The lowest plate of a grapple's welded tower ties together five pairs of ears that carry the tines. Datum: the tower's axis.

- A centre tube stands on it: 19.05 mm outside, 1.2 mm wall, with five keys on its end, 4 mm wide and 1.4 mm high, one facing each tine.
- Ears: 1.52 mm thick, 10.92 mm between the two of a pair, 72 degrees from pair to pair. They stand on the plate out to 20.5 mm radius. Each has a tongue 3.4 mm long, centred at 13.3 mm radius, that reaches 1.52 mm down.
- The plate sets the tube's angle to the ears.
- Each tine can push about 70 N radially through its ears.
- Tines swing past outside: stay within 24 mm radius.
- Water must drain from the tube.
- 200 a year.

This plate is mainly a jig that stays in the product. Laser cutting places all fifteen slots in one go, and 1.52 mm 304 matches the ears' tongues, which end flush underneath for welding.

The ear slots are 0.25 mm larger than the tongues. The key slots have only 0.15 mm, because they set the tube's angle and so the line between each tine and its cylinder.

The outline is a five-armed star. Each arm is about 15 mm wide and reaches 21.5 mm radius, so it carries the ears' full foot and leaves 1.3 mm outside their slots. Between the arms, where nothing stands, the edge draws in to 17 mm. The push from the tines runs in the plate's own plane, where it is stiff. An 8 mm hole in the middle drains the tube.

The model, in CadQuery:

```python
"""Bottom plate."""

from math import cos, radians, sin
import cadquery as cq

PLATE = 1.21
RIB = 1.52
TAB_PLAY = 0.25  # a slot is so much larger than its tab
SIDE_PLAY = 0.5  # of an eye in a welded fork
TINES = 5
STEP = 360 / TINES
SPINE_GAP = 7.4
SPINE = SPINE_GAP + 2 * PLATE
BUSH_FLANGE = 0.3
CORE_D, CORE_WALL = 19.05, 1.2
KEY_W = 4
KEY_PLAY = 0.15
STAR_R, STAR_WAIST, STAR_W = 21.5, 17, 16
VENT_D = 8  # drains the core
FORK = SPINE + 2 * BUSH_FLANGE + SIDE_PLAY  # between the pivot ears
EAR_TAB_AT, EAR_TAB = 13.3, 3.4


def on(angle, x, y):
    """The point (x, y) of an arm at this angle."""
    a = radians(angle)
    return (x * cos(a) - y * sin(a), x * sin(a) + y * cos(a))


def ear_slots(fork):
    """The slots for the tabs of one pair of ears."""
    return (
        cq.Workplane("XY")
        .center(EAR_TAB_AT, 0)
        .rarray(1, fork + RIB, 1, 2)
        .rect(EAR_TAB + TAB_PLAY, RIB + TAB_PLAY)
        .extrude(RIB)
    )


def key_slot(inner):
    """The slot for one of the core's keys, from this radius outward."""
    length = (CORE_D + KEY_PLAY) / 2 - inner
    return (
        cq.Workplane("XY")
        .center(inner + length / 2, 0)
        .rect(length, KEY_W + KEY_PLAY)
        .extrude(RIB)
    )


outline = cq.Workplane("XY").moveTo(*on(0, STAR_R, -STAR_W / 2))
for k in range(TINES):
    arm, following = k * STEP, (k + 1) * STEP
    outline = outline.lineTo(*on(arm, STAR_R, STAR_W / 2)).threePointArc(
        on((k + 0.5) * STEP, STAR_WAIST, 0), on(following, STAR_R, -STAR_W / 2)
    )

plate = outline.close().extrude(RIB).edges("|Z").fillet(1)
plate = plate.cut(cq.Workplane("XY").circle(VENT_D / 2).extrude(RIB))

ears = ear_slots(FORK)
key = key_slot(CORE_D / 2 - CORE_WALL - 2 * TAB_PLAY)
for k in range(TINES):
    for slot in (ears, key):
        plate = plate.cut(slot.rotate((0, 0, 0), (0, 0, 1), k * STEP))

result = plate
```
